- Keeps the copper off the steel in one slot of a 200 V servo motor's stator. The inverter's pulses can reach 600 V.
- Slot, measured from the motor's axis: it lies between two teeth 30° apart, each 17 mm wide with parallel flanks. The tooth shoes' backs are at 59.5 mm and the slot's floor at 81 mm, both square to their tooth.
- Corners: 0.7 mm radius at the flanks, 2 mm where the two floors meet.
- Each shoe reaches 5.4 mm past its flank. The mouth between them is 4 mm, and a winding needle of 2.5 mm must pass.
- The core is 45 mm long. Caps on the tooth ends are as wide as the teeth. They raise the wire 3.5 mm off the steel, between walls at 59.5 and 81 mm.
- The winding runs at 125 °C and is cast in resin.
- 72,000 a year.

Every tenth of a millimetre here is taken from the copper, so I use film and not a moulded trough. It is 0.25 mm polyester film faced with aramid paper, a class F grade, cut on a steel-rule die and folded hot over a form. At 72,000 a year that is a cheap tool and a quick stroke.

One piece follows the whole slot, from one shoe along flank, floor and flank to the other, so there is no joint for a pulse to creep through. The bends at the flanks have an inner radius of 0.5 mm, which lets the film lie close in the slot's corners. The legs under the shoes are 5.8 mm long and stand 0.4 mm past the steel tips. That leaves 3.2 mm between them for the 2.5 mm needle.

The liner is 50 mm long and stands out 2.5 mm at both ends of the core. This lengthens the path from wire to steel, yet stays below the wire's bed at 3.5 mm.

CAD program (FreeCAD, mm):

```python
"""Slot liner. Folded film that lines one slot from shoe to shoe."""

import math
import FreeCAD as App
import Part
from FreeCAD import Vector

TEETH = 12
SHEET = 0.5
SHEETS = 90
TOOTH_W = 17
SHOE_BACK = 59.5
SLOT_FLOOR = 81
SLOT_APEX = 2
LINER_T, LINER_BEND, LINER_SHOE, LINER_OVER = 0.25, 0.5, 5.8, 2.5  # one liner a slot, which stands out at both ends of the core
STACK_L = SHEET * SHEETS


def lean(height, angle):
    return height * math.tan(math.radians(angle))


def outline(points):
    """A closed face through (x, y) or (x, y, corner radius)."""
    corners = [Vector(p[0], p[1], 0) for p in points]
    bends = []
    for i, (x, y, *radius) in enumerate(points):
        corner = corners[i]
        if not radius:
            bends.append([corner])
            continue
        r = radius[0]
        u = (corners[i - 1] - corner).normalize()
        v = (corners[(i + 1) % len(corners)] - corner).normalize()
        half = u.getAngle(v) / 2
        setback = r / math.tan(half)
        middle = corner + (u + v).normalize() * (r / math.sin(half) - r)
        bends.append([corner + u * setback, middle, corner + v * setback])
    edges = []
    for bend, following in zip(bends, bends[1:] + bends[:1]):
        if len(bend) == 3:
            edges.append(Part.Arc(*bend).toShape())
        edges.append(Part.LineSegment(bend[-1], following[0]).toShape())
    return Part.Face(Part.Wire(edges))


def on_tooth(angle, x, y):
    p = App.Rotation(Vector(0, 0, 1), angle).multVec(Vector(x, y, 0))
    return p.x, p.y


LINER_L = STACK_L + 2 * LINER_OVER


def liner_face(inset):
    """The liner's line round the slot beside a tooth along +x, that far off the iron."""
    shoe, floor, flank, bend = SHOE_BACK + inset, SLOT_FLOOR - inset, TOOTH_W / 2 + inset, LINER_BEND + LINER_T - inset
    side = [(shoe, TOOTH_W / 2 + LINER_SHOE), (shoe, flank, bend), (floor, flank, bend)]
    return [*side, (floor, lean(floor, 180 / TEETH), SLOT_APEX + LINER_T - inset), *[(*on_tooth(360 / TEETH, x, -y), *r) for x, y, *r in side[::-1]]]


liner = outline([*liner_face(0), *liner_face(LINER_T)[::-1]]).extrude(Vector(0, 0, LINER_L))

result = liner
Part.show(result)
```
